A tape roll must not run on when the web stops, so its spindle gets a steady drag of about 0.1 N m from a rotating part that a spring presses on a fixed felt ring; 60 are needed a year. All distances are from the end face of the spindle's bearing housing: the felt, 26 mm inside and 40 mm outside, reaches out to 3 mm and may wear away completely, a 23 mm clip on the spindle reaches to 1.3 mm, and the spindle's 15 mm journal ends at 4 mm. From 4.5 mm outward the spindle is 10 mm thick with a flat 4.5 mm from its axis, and a spring, 13.5 mm outside and 33 mm long when free, pushes from a collar at 26 mm.

This disc has to turn with the spindle and still creep inward by 3 mm as the felt wears.

- **Drive:** a 10.1 mm hole with a flat 4.55 mm from the axis slides on the spindle's flat with 0.05 mm of play.
- **Rubbing face:** 40 mm outside, like the felt. At a mean radius of 16.5 mm the drag is only 0.1 / 0.0165 = 6 N of friction.
- **Recess:** 25 mm wide, so it passes over the 23 mm clip, and 4.5 mm deep. With the felt worn away, its floor is still 0.5 mm short of the journal's step.
- **Thickness:** 8 mm. It leaves 15 mm for the spring, which is then squeezed by 18 mm. Full wear gives back 3 mm of that, so the drag falls by only about a sixth.

It is 303 bar, faced and parted on the lathe, with the recess and the flatted hole milled. Bare stainless has no coating for the felt to rub off.

The part in CadQuery (millimetres):

```python
"""Brake disc. z = 0 is the face that the spring pushes on, 11 mm from the housing's end face while the felt is new; z points toward the housing."""

import math
import cadquery as cq

HOUSING_D = 40
STUB_D = 10
STUB_FLAT = 4.5
FELT_T = 3
BRAKE_T = 8

disc = (
    cq.Workplane("XY")
    .circle(HOUSING_D / 2)
    .extrude(BRAKE_T)
    .faces(">Z")
    .workplane()
    .circle(25 / 2)
    .cutBlind(-(FELT_T + 1.5))  # passes over clip and shoulder until the felt is worn away
)

# slides on the spindle's flat
bore_r = STUB_D / 2 + 0.05
flat = STUB_FLAT + 0.05
half = math.sqrt(bore_r**2 - flat**2)
bore = (
    cq.Workplane("XY")
    .moveTo(flat, -half)
    .lineTo(flat, half)
    .threePointArc((-bore_r, 0), (flat, -half))
    .close()
    .extrude(BRAKE_T)
)

result = disc.cut(bore)
```
